Design the floor of the satellite antenna head on a drone, 50 a year. It stands on a mast with a 30 mm top face, an 11 mm long M12 stud at the centre and a 3 mm dowel at y = −10 that stands 2.8 mm proud; a 6 mm nut, 18 mm across flats, on a 24 mm wave washer holds it down. An oval cap, 50 mm wide in x and 80 mm long in y, closes the head with two 2.2 mm tapping screws from below at (0, ±32). Inside goes a receiver board, 34 × 40 mm, stuck down, with 2.2 mm holes at (±15, −12); its lead comes up through the stud. Board and compass must keep their heading, in rain and sun.

Plate, ledges and pegs in one piece, non-magnetic and only 50 a year: I print it in PA12 powder, black.

The plate is 3 mm thick and follows the cap's 50 × 80 mm oval, drawn in by 2 mm at its lower edge. Above it the stud still stands 8 mm high, so the receiver can't lie flat. Two ledges, 10 mm high, carry it 2 mm clear of the stud. They are 3 mm wide and stand 27 mm apart, which leaves 1.5 mm on each side of the wave washer.

Heading passes through two features. A 3.2 mm hole fits over the mast's dowel, and a 2 mm peg on each ledge enters the receiver's holes. The dowel's 2.8 mm stays within the plate, so the wave washer lies flat. The stud hole is 12.3 mm and the cap's screws pass through 2.5 mm holes.

The model, in FreeCAD:

```python
"""Head base."""

import math
import FreeCAD as App
import Part
from FreeCAD import Vector

DOWEL_D = 3
MAST_THREAD = 12
HEAD = (50, 80)
HEAD_BASE_T = 3
HEAD_LEDGE = 10
HEAD_SCREWS = [(0, y) for y in (-32, 32)]
MAST_PIN_Y = -10
RECEIVER_PEGS = [(x, -12) for x in (-15, 15)]


def oval(a, b, n, angle):
    """A point of a superellipse with half axes a and b."""
    c, s = math.cos(math.radians(angle)), math.sin(math.radians(angle))
    r = (abs(c) ** n + abs(s) ** n) ** (-1 / n)
    return a * r * c, b * r * s


def level_sections(rows, count=32):
    """The sections of a shell's rows."""
    angles = [(90 + 360 * i / count) % 360 for i in range(count)]
    wires = []
    for z, nose, tail, w, nn, nt in rows:
        points = [Vector(*(oval(w, tail, nt, t) if t < 180 else oval(w, nose, nn, t)), z) for t in angles]
        curve = Part.BSplineCurve()
        curve.interpolate(Points=points, PeriodicFlag=True, Parameters=[float(i) for i in range(count + 1)])
        wires.append(Part.Wire([curve.toShape()]))
    return wires


def head_rows(*steps):
    """Sections of the oval head at (height, inset)."""
    return [(z, HEAD[1] / 2 - i, HEAD[1] / 2 - i, HEAD[0] / 2 - i, 2.6, 2.4) for z, i in steps]


base = Part.makeLoft(level_sections(head_rows((0, 2), (HEAD_BASE_T, 0))), True)

ledges = []
for x, y in RECEIVER_PEGS:  # ledges under the receiver
    ledges.append(Part.makeBox(3, 30, HEAD_LEDGE, Vector(x - 3 / 2, -30 / 2, HEAD_BASE_T)))
    ledges.append(Part.makeCylinder(2 / 2, 2, Vector(x, y, HEAD_BASE_T + HEAD_LEDGE)))
base = base.multiFuse(ledges).removeSplitter()

bores = [
    Part.makeCylinder((MAST_THREAD + 0.3) / 2, HEAD_BASE_T),
    Part.makeCylinder((DOWEL_D + 0.2) / 2, HEAD_BASE_T, Vector(0, MAST_PIN_Y, 0)),
]
for x, y in HEAD_SCREWS:
    bores.append(Part.makeCylinder(2.5 / 2, HEAD_BASE_T, Vector(x, y, 0)))
base = base.cut(bores)

result = base
Part.show(result)
```
